The rotor of a small outrunner motor turns on this part at 29,600 rpm, and its propeller pulls upward with 16.3 N and takes 0.196 N m. Heights from the motor's mounting face: two ball bearings, 4 mm bore and 4 mm wide with inner rings 5.6 mm across, sit at 0.5 to 4.5 and 11 to 15 mm; the rotor's bell has a 5.00 mm bore from 16.6 to 20 mm, and above it come a 7 mm thick propeller hub with a 5.00 mm bore and an M5 flanged lock nut 6.5 mm high. Below, an M2 screw and a washer close the end and squeeze a 1 mm O-ring by 0.2 mm against the lower inner ring; the motor meets grit and damp grass, is balanced as a rotor, and 1,200 a year are needed.

Every fit on this part lies on one axis, and at 29,600 rpm any run-out shakes the craft. I turn it from 420 stainless, harden it, and grind journal, neck and bell seat in one holding, so that they run true together.

The lower journal is 3.99 mm and slides in its bearing; the neck is 4.004 mm, a light push in the upper one. A 5.4 mm shoulder touches only the upper inner ring. Above it a 7.5 mm collar stops the bell, whose seat is 5.02 mm for a 0.02 mm press.

The propeller centres on 4.98 mm of plain shaft, and the M5 thread takes the last 9 mm. The nut clamps propeller and bell down on the collar, so friction passes the torque.

The lower end lies at -0.3 mm: with the washer hard against it, the O-ring has 0.8 mm of room and is squeezed by the required 0.2. A 2.5 mm bore, 12 mm deep from the top, saves about half a gram.

The model, in CadQuery:

```python
"""Shaft."""

import cadquery as cq

TUBE_TOP = 15
BEARING_W = 4
LOW_BEARING_Z = 0.5
PRESS = 0.02
LEAD_IN = 0.3
BELL_CEILING = 16.6
BELL_TOP = 20
SHAFT_D = 5
SHAFT_PROUD = 14
JOURNAL_D, NECK_D, PILOT_D = 3.99, 4.004, 4.98  # slides in the lower bearing; k5 in the upper; centres the propeller
SHOULDER_D, COLLAR_D, COLLAR_Z = 5.4, 7.5, 15.5
SHAFT_HOLLOW_D = 2.5
SHAFT_HOLLOW = 12
KEEPER_DRILL = 5.6
CORD = 1
CORD_SQUEEZE = 0.2
SHAFT_END = LOW_BEARING_Z - CORD + CORD_SQUEEZE

SHAFT_TOP, NECK_Z = BELL_TOP + SHAFT_PROUD, TUBE_TOP - BEARING_W
SHAFT_LOW = [(JOURNAL_D / 2 - LEAD_IN, SHAFT_END), (JOURNAL_D / 2, SHAFT_END + LEAD_IN), (JOURNAL_D / 2, NECK_Z - LEAD_IN), (NECK_D / 2, NECK_Z), (NECK_D / 2, TUBE_TOP),
             (SHOULDER_D / 2, TUBE_TOP), (SHOULDER_D / 2, COLLAR_Z), (COLLAR_D / 2, COLLAR_Z)]
SHAFT_HIGH = [(COLLAR_D / 2, BELL_CEILING), ((SHAFT_D + PRESS) / 2, BELL_CEILING), ((SHAFT_D + PRESS) / 2, BELL_TOP - LEAD_IN), (PILOT_D / 2, BELL_TOP), (PILOT_D / 2, SHAFT_TOP - 0.5), (PILOT_D / 2 - 0.5, SHAFT_TOP)]

shaft = (
    cq.Workplane("XZ")
    .polyline([(0, SHAFT_END), *SHAFT_LOW, *SHAFT_HIGH, (0, SHAFT_TOP)])
    .close()
    .revolve(360, (0, 0), (0, 1))
    .faces("<Z").workplane()
    .hole(2, KEEPER_DRILL)
    .faces(">Z").workplane()
    .hole(SHAFT_HOLLOW_D, SHAFT_HOLLOW)
)

result = shaft
```
